This roller is the detent of an overload clutch in a leg prosthesis. It rests in a V-shaped notch and climbs out when the wearer's foot is twisted too hard.

- Turns on a fixed, hardened 3 mm pin.
- Stands in a fork with a 7.1 mm gap.
- Rests on both flanks of the notch. They are at 90° to each other, and their sharp intersection would lie 5.66 mm beyond the pin's centre.
- At the notch's mouth each flank ends in a lip, rounded to a radius of 2 mm, which the roller climbs over.
- The notched ring is hardened steel.
- Worst load, while climbing on one flank: 700 N across the roller.
- Greased, but water may get in.
- Two per leg, 2,000 a year.

To touch both flanks, the radius must be 5.66 × sin 45° = 4 mm, so the diameter is 8 mm. The length is 7 mm, which leaves 0.1 mm in the fork.

Contact pressure picks the material. With 0.2 mm chamfers, 6.6 mm of line contact carries 700 N: 0.418 × √(700 × 210,000 / (6.6 × 4)) is about 990 MPa on the flat flank. It peaks where the roller passes from the flank to the lip: radii of 4 and 2 mm press like one of 4 × 2 / (4 + 2) = 1.33 mm on a flat, and 0.418 × √(700 × 210,000 / (6.6 × 1.33)) is about 1,710 MPa. Bronze or soft stainless would dent and change the trip torque. I use 420 stainless, turned, hardened to at least 50 HRC and ground, which also stands occasional water. At that hardness it yields at about 1,400 MPa, and a line contact begins to dent it only at about 1.7 times that, 2,400 MPa.

The bore is 3.05 mm. That is enough for the roller to turn on its pin, and little enough that it doesn't rattle in the notch. No separate bush is needed, since it turns only when the clutch trips.

The model, in OpenSCAD:

```openscad
// Twist roller.

$fn = 96;

twist_roller = [8, 7];
twist_pin = [3, 12];

// The outline of a bush between two diameters, with its edges chamfered.
module ring(inner, outer, z0, z1, edge) {
    r = inner / 2;
    big = outer / 2;
    polygon([
        [big - edge, z0], [big, z0 + edge], [big, z1 - edge], [big - edge, z1],
        [r + edge, z1], [r, z1 - edge], [r, z0 + edge], [r + edge, z0]
    ]);
}

d = twist_roller[0];
length = twist_roller[1];

rotate_extrude()
    ring(twist_pin[0] + 0.05, d, -length / 2, length / 2, 0.2);
```
